This is the lowest of three drums in a pipette's volume counter. It shows the thousands digit, 0 or 1, so it moves once over the whole range.

Heights are from the frame's floor, on which the drum stands. It turns round an acetal tube, 14.9 mm in diameter at the floor and 14.75 mm at 7 mm up. There the next drum rests on it, on a ring 16.7 mm across.

A nylon pinion drives it from an axle 11.97 mm from the drum's axis. The pinion has eight teeth of module 0.63 at 20°, shifted by +0.2, with a tip radius of 3.15 mm. The teeth start 5.7 mm up and can ride 0.3 mm higher. A quarter turn of the pinion must bring the next digit.

The frame's spine stands 10.45 mm from the axis. The window shows everything from 1 mm up. The drum runs dry, slowly and almost unloaded, from 4 °C. Quantity: 50,000 a year.

The axle distance settles the gear: 2 × 11.97 / 0.63 is 38 teeth, less the pinion's eight, so the drum has thirty. A quarter turn moves it by two teeth, or 24°. That makes fifteen places, of which only two are used. The teeth are shifted by -0.2 to match the pinion, and each is 0.05 mm thinner for backlash.

I mould it in acetal, which slides dry on the tube at this light load. The bore follows the tube's taper with 0.1 mm a side.

The drum is 20.4 mm across, 0.25 mm clear of the spine. This full width stops at 5.5 mm, just under the pinion, which reaches in to 8.8 mm from the axis. The gear stands above it, up to 6.8 mm. A collar inside the teeth rises to 7 mm, so the next drum rests on that and not on the teeth.

Each place has a tick 1.5 mm long at the top of the drum's face. The band below is left for the digits.

CAD program (build123d, mm):

```python
"""Thousands ring."""

from math import acos, cos, pi, radians, sin, tan
from build123d import *

DRAFT = 0.6
SLOPE = tan(radians(DRAFT))
FIT = 0.1
WINDOW_Z = 41.5
WINDOW_H = 23
MODULE = 0.63
RING_TEETH = 30
SHIFT = 0.2
BACKLASH = 0.05
PLACES = RING_TEETH // 2
RING_TIP_R = 9.9
LOCK_R = 9.7
RING_R, UNITS_H, THOUSANDS_H, WEB_T, TICK_L = 10.2, 11.6, 7, 2.6, 1.5
LEVEL, STAGE, END_PLAY = 1.5, 7.5, 0.2  # a row of teeth, ring to ring
FLOOR_Z = 29
JOURNAL_R = 7.45
HUNDREDS_Z = FLOOR_Z + THOUSANDS_H
UNITS_Z = HUNDREDS_Z + STAGE
TUBE_TOP = UNITS_Z + UNITS_H - WEB_T
UP = (Align.CENTER, Align.CENTER, Align.MIN)


def section(*points):
    """A closed outline in the XZ plane, to revolve or extrude."""
    with BuildSketch(Plane.XZ) as sketch:
        Polygon(*points, align=None)
    return sketch.sketch


def teeth(count, shift, tip_r, angles):
    """Root circle of an involute gear with a tooth at each of the angles."""
    pitch_r, pressure = MODULE * count / 2, radians(20)
    base_r, root_r = pitch_r * cos(pressure), pitch_r + (shift - 1.3) * MODULE

    def flank(r):
        roll = acos(min(base_r / r, 1))
        half = (pi / 2 + 2 * shift * tan(pressure) - BACKLASH / MODULE) / count + tan(pressure) - pressure - tan(roll) + roll
        return r * cos(half), r * sin(half)

    foot, base, middle, tip = (flank(r) for r in (root_r - 0.3, base_r, (base_r + tip_r) / 2, tip_r))
    with BuildSketch() as tooth:
        with BuildLine():
            Polyline((foot[0], 0), foot, base)
            ThreePointArc(base, middle, tip)
            RadiusArc(tip, (tip_r, 0), tip_r)
            mirror(about=Plane.XZ)
        make_face()
    with BuildSketch() as gear:
        Circle(root_r)
        with Locations(*(Rot(Z=angle) for angle in angles)):
            add(tooth.sketch)
    return gear.sketch


def journal_r(z):
    return JOURNAL_R - (z - FLOOR_Z) * SLOPE


z = FLOOR_Z
height = THOUSANDS_H
places = PLACES
carries = False
driven = True

half_pitch, foot, top = 180 // RING_TEETH, 2 * LEVEL * carries, height - LEVEL * driven
tick_z = min(top, WINDOW_Z + WINDOW_H / 2 - z - 0.5) - TICK_L
with BuildPart() as ring:
    revolve(section((0, foot), (RING_R, foot), (RING_R - 0.1, top), (0, top)), Axis.Z)
    if carries:
        with BuildSketch(Plane.XY.offset(LEVEL)):
            Circle(LOCK_R)
            Polygon((0, 0), *((RING_R, side * RING_R * tan(radians(half_pitch))) for side in (-1, 1)), align=None, mode=Mode.SUBTRACT)
        extrude(amount=LEVEL)
        # Not run for this drum: only the two drums above it have carry teeth, which end flush with their locking rim
        extrude(Pos(Z=END_PLAY) * teeth(RING_TEETH, -SHIFT, LOCK_R, (-half_pitch, half_pitch)), foot - END_PLAY)
    if driven:
        extrude(Pos(Z=top) * teeth(RING_TEETH, -SHIFT, RING_TIP_R, range(half_pitch, 360, 2 * half_pitch)), LEVEL - END_PLAY)
        Cylinder(JOURNAL_R + 0.9, height, align=UP)  # thrust faces
    with Locations((0, 0, tick_z)), PolarLocations(RING_R, places, 180 / places - 90):  # ticks
        Box(0.55, 0.5, top - tick_z, align=UP, mode=Mode.SUBTRACT)
    bore_h = min(height, TUBE_TOP - z)
    Cone(journal_r(z) + FIT, journal_r(z + bore_h) + FIT, bore_h, align=UP, mode=Mode.SUBTRACT)

result = ring.part
```
